- Keeps a plastic tape reel from creeping off the end of its level shaft while it winds.
- The operator takes it off and puts it back at every reel change, with one hand and no tool.
- Shaft: smooth stainless steel, 12.66 mm, with a 1 mm chamfer at its free end. It stands out 102 mm from the reel's seat.
- Reels are up to 93 mm wide, and the collar must fit on the shaft in front of the widest. Their bore is 13 mm, with three key slots that reach out to a 21 mm circle.
- Reel and collar turn together at up to 38 rpm. The drive is by a pin, so the collar passes no torque.
- Dry assembly room; 150 a year.

With no torque to pass, friction alone can hold the reel. A soft ring does that without a screw or a spring, and nothing on it can be left loose.

I turn it from polyurethane, which stretches and recovers at each change and resists wear on the shaft. At 150 a year a mould wouldn't pay for so plain a shape.

The bore is 12.4 mm on a 12.66 mm shaft, a stretch of 0.26 mm or 2 %. That grips all round, yet the ring still pushes on by hand. The shaft's chamfer starts at 10.66 mm, so it leads the ring on.

It is 8 mm long, because the widest reel leaves 102 - 93 = 9 mm of shaft. The outside is 20 mm with 1 mm chamfers, so the end face reaches 18 mm and overlaps the reel's 13 mm bore by 2.5 mm all round, except at the key slots.

The part in CadQuery (millimetres):

```python
"""Reel collar."""

import cadquery as cq

REEL_COLLAR_D, REEL_COLLAR_BORE, REEL_COLLAR_L = 20, 12.4, 8  # a soft ring that is pushed on and pulled off by hand

d = REEL_COLLAR_D
bore = REEL_COLLAR_BORE
length = REEL_COLLAR_L
edge = 1

piece = (
    cq.Workplane("XY")
    .circle(d / 2)
    .extrude(length)
    .edges("%CIRCLE")
    .chamfer(edge)
    .faces(">Z")
    .workplane(origin=(0, 0, 0))
    .hole(bore)
)

result = piece
```
